- Joins three things that turn together: a hollow shaft, a toothed driving ring and a fork.
- Datum: shaft axis and the face of its flange; z is up when the fork stands level.
- Shaft: 54 mm flange, 20 mm pilot standing 4 mm out, four M5 threads on a 39 mm circle at 45°.
- Ring: its face is flush with the flange. Bore 126 mm, recess 170.3 mm. M3 threads in four groups of four, at 60, 120, 240 and 300°, each 69.5 and 79.5 mm out and 5 mm either side of the radius.
- Fork beam: 40 mm tall, 20 mm deep, centred at z = 10. M5 bolts come through it from the front at x = ±45, z = 0 and 20. There is no room for a spanner behind.
- Leads leave the shaft through its pilot.
- Loads: 56 N up to 193 mm ahead of the flange; 5.4 N m of drive torque.
- 10 a year, indoors.

All three neighbours meet in one plane, so a flat plate can join them: 5 mm 5052-H32, cut by laser.

A 20.2 mm hole centres it on the shaft's pilot. Four arms, 20 mm wide, reach out to 85 mm radius and fit the ring's recess. Between them lies a pad of 108 × 40 mm, as tall as the fork beam.

The fork's weight gives 56 × 0.193 = 10.8 N m. If the beam tips about its lower edge, the two upper bolts each pull 10.8 / (2 × 0.03) = 180 N, about 27 mm sideways from the flange's edge. Over the 40 mm pad that is 180 × 27 / 167 ≈ 29 MPa. The drive torque is minor: 5.4 / 0.0745 / 16 ≈ 5 N on each ring screw.

The fork's holes are tapped M5 in the plate, since no spanner gets behind. The shaft's screws are countersunk, so the beam lies flat over them.

The model, in CadQuery:

```python
"""Spider, drawn lying flat: the flange's face is z = 0, z points toward the fork, and y is the brief's z."""

from math import cos, radians, sin
import cadquery as cq

CLEAR = {3: 3.4, 4: 4.5, 5: 5.5, 6: 6.6, 8: 9}  # clearance holes, ISO 273 medium
SINK = {3: 6.7, 5: 11.2}  # heads of ISO 10642
CELL = 20
SHAFT_FLANGE = 54
SHAFT_PILOT = 20
SHAFT_PCD = 39
SPIDER_T, SPIDER_R, SPIDER_ARM, SPIDER_ANGLES, SPIDER_BOLT_X = 5, 85, 20, (60, 120, 240, 300), 45
RING_SCREW_GROUP = [(r, t) for r in (69.5, 79.5) for t in (-5, 5)]
FORK_RISE = 10
FORK_SLOTS = (FORK_RISE - CELL / 2, FORK_RISE + CELL / 2)


def polar(r, angle):
    return r * cos(radians(angle)), r * sin(radians(angle))


def turned(x, y, angle):
    c, s = polar(1, angle)
    return x * c - y * s, x * s + y * c


SHAFT_BOLTS = [polar(SHAFT_PCD / 2, a) for a in (45, 135, 225, 315)]
RING_PLACES = [turned(r, t, a) for a in SPIDER_ANGLES for r, t in RING_SCREW_GROUP]
SPIDER_BOLTS = [(s * SPIDER_BOLT_X, z) for s in (-1, 1) for z in FORK_SLOTS]

arms = cq.Workplane("XY")
for a in SPIDER_ANGLES[:2]:
    arm = cq.Workplane("XY").rect(3 * SPIDER_R, SPIDER_ARM).extrude(SPIDER_T)
    arms = arms.add(arm.rotate((0, 0, 0), (0, 0, 1), a))
arms = arms.combine().intersect(cq.Workplane("XY").circle(SPIDER_R).extrude(SPIDER_T))

hub = cq.Workplane("XY").circle(SHAFT_FLANGE / 2 + 3).extrude(SPIDER_T)
fork_plate = (
    cq.Workplane("XY")
    .center(0, FORK_RISE)
    .rect(2 * SPIDER_BOLT_X + 18, 2 * CELL)
    .extrude(SPIDER_T)
    .edges("|Z")
    .fillet(4)
)

spider = (
    arms.union(hub)
    .union(fork_plate)
    .faces(">Z")
    .workplane(origin=(0, 0, 0))
    .tag("top")
    .hole(SHAFT_PILOT + 0.2)
    .workplaneFromTagged("top")
    .pushPoints(RING_PLACES)
    .hole(CLEAR[3])
    # A thread is drawn at its major diameter.
    .workplaneFromTagged("top")
    .pushPoints(SPIDER_BOLTS)
    .hole(5)
    .workplaneFromTagged("top")
    .pushPoints(SHAFT_BOLTS)
    .cskHole(CLEAR[5], SINK[5], 90)
)

result = spider
```
